- Side cover over a truck's electrics, one each side, taken off for service.
- Datum: x from the centre line, y forward from the rear, z from the floor.
- Two M6 standoffs, 8.7 thick, end at x = 492, at (y, z) 509, 1,527 and 578, 913.
- The lower cover's upper edge runs from y 131, z 614 to y 657, z 819.
- A 92 mm fan, with about 4,900 mm2 of open area, sits behind at y 535, z 1,400 on one side. The other side needs the same opening.
- A socket with an 82 x 52 flap, tilted 9 degrees, is fixed to the frame at y 461, z 1,295. It must stay there when the cover comes off.
- A 20 wide strip will be welded behind the rear and top edges.
- The hood's side lies behind the cover's rear part, at x = 444. Its front edge runs from y 176, z 750 to y 425, z 1,350.
- Load: a hand's push, 100 N.
- 400 a year.

The cover has no bend of its own, so it is one laser-cut sheet of 2 mm DC01. Being flat, the same blank turned over serves the other side, and the welded strip stiffens its free edges.

Six slots of 140 x 11 give about 9,200 mm2, nearly twice the fan's open area, so the cover does not choke it. They are cut with the outline, which needs no louvre tool.

The socket shows through a window 2.5 larger than its flap all round, so no lead is tied to the cover. Slots and window share the 9 degree tilt.

The lower edge follows the lower cover with a gap of about 6. The rear edge leans 11 degrees, the top slopes 13, and they meet in a 110 radius. The front edge is stepped back between z = 1,070 and 1,455. Two 6.6 holes take the screws.

The two screws alone would not stand the hand's push. The lower rear corner lies 480 from the line through them, so 100 N there would put about 24 N m on each standoff, or 480 MPa, which bends it. So two rubber buffers, 30 across and 48 thick, are glued inside the cover at (y, z) 232, 930 and 300, 1,350, where they rest on the hood. The lower one lies where the frame's steel bracket backs the hood, 342 from the screws' line, and bears about 160 N under that push. The corner still overhangs it by 138, and the sheet passes half of that moment on to the screws: about 3.5 N m on each standoff, or 70 MPa. The upper one steadies the sheet higher up.

A 3 mm hole marks each buffer's place from either side of the blank, and the glue fills it. The model below is the bare sheet, before strip and buffers go on.

The part in FreeCAD (millimetres):

```python
"""Upper cover, drawn flat: x here is the truck's y, y is the truck's z, and the thickness runs along z from 0, which on the right side is the truck's x = 492."""

from math import radians, sin, tan

import FreeCAD as App
import Part
from FreeCAD import Vector

CREASE = ((655, 822), (1350, 462))
UPPER_T = 2
UPPER_FOOT, UPPER_PEAK, UPPER_LEAN, UPPER_SLOPE, UPPER_R = (128, 620), (655, 1608), 11, 13, 110
UPPER_SCREWS = [(509, 1527), (578, 913)]
BUFFERS, BUFFER_MARK = [(232, 930), (300, 1350)], 3  # rubber, 30 across and 48 thick, glued inside over these holes; they rest on the hood
LOUVRE_AT, LOUVRE_SIZE, LOUVRE_PITCH, LOUVRES, LOUVRE_SLOPE = (492, 1412), (140, 11), 20, 6, 9
FLAP_AT, FLAP_SIZE, FLAP_GAP = (461, 1295), (82, 52), 2.5
CLEAR = {3: 3.4, 4: 4.5, 5: 5.5, 6: 6.6, 8: 9, 10: 11, 12: 13.5, 16: 17.5, 20: 22}


def outline(points):
    """A polygon; a third number rounds that corner."""
    corners = [Vector(p[0], p[1], 0) for p in points]
    arcs, ends = [], []
    for i, p in enumerate(points):
        corner = corners[i]
        if len(p) > 2:
            r = p[2]
            back = (corners[i - 1] - corner).normalize()
            ahead = (corners[(i + 1) % len(corners)] - corner).normalize()
            half = back.getAngle(ahead) / 2
            start = corner + back * (r / tan(half))
            end = corner + ahead * (r / tan(half))
            middle = corner + (back + ahead).normalize() * (r / sin(half) - r)
            arcs.append(Part.Arc(start, middle, end).toShape())
            ends.append((start, end))
        else:
            arcs.append(None)
            ends.append((corner, corner))
    edges = []
    for i, arc in enumerate(arcs):
        edges.append(Part.LineSegment(ends[i - 1][1], ends[i][0]).toShape())
        if arc:
            edges.append(arc)
    return Part.Face(Part.Wire(edges))


def window(centre, size, r):
    """A rounded rectangle through the sheet, turned to the louvres' slope."""
    x, y = size[0] / 2, size[1] / 2
    shape = outline([(-x, -y, r), (x, -y, r), (x, y, r), (-x, y, r)]).extrude(Vector(0, 0, UPPER_T))
    shape.Placement = App.Placement(Vector(*centre, 0), App.Rotation(Vector(0, 0, 1), LOUVRE_SLOPE))
    return shape


def drill(points, d, depth):
    return [Part.makeCylinder(d / 2, depth, Vector(*p, 0)) for p in points]


def upper_corner():
    """Where the upper cover's leaning rear edge meets its top edge."""
    lean, slope = tan(radians(UPPER_LEAN)), tan(radians(UPPER_SLOPE))
    z = (UPPER_PEAK[1] - (UPPER_PEAK[0] - UPPER_FOOT[0] + UPPER_FOOT[1] * lean) * slope) / (1 - lean * slope)
    return UPPER_FOOT[0] + (z - UPPER_FOOT[1]) * lean, z


front, notch = UPPER_PEAK[0], 598
part = outline([UPPER_FOOT, (front - 2, CREASE[0][1] + 2, 3), (front - 2, 1045, 8), (notch, 1070, 35), (notch, 1455, 15), (front, 1467, 5), (*UPPER_PEAK, 6), (*upper_corner(), UPPER_R)]).extrude(Vector(0, 0, UPPER_T))

cuts = [window((LOUVRE_AT[0], LOUVRE_AT[1] + (k - (LOUVRES - 1) / 2) * LOUVRE_PITCH), LOUVRE_SIZE, 3) for k in range(LOUVRES)]
# the socket stays on the frame when the cover comes off
cuts.append(window(FLAP_AT, [size + 2 * FLAP_GAP for size in FLAP_SIZE], 9 + FLAP_GAP))
cuts += drill(UPPER_SCREWS, CLEAR[6], UPPER_T)
cuts += drill(BUFFERS, BUFFER_MARK, UPPER_T)

result = part.cut(cuts)
Part.show(result)
```
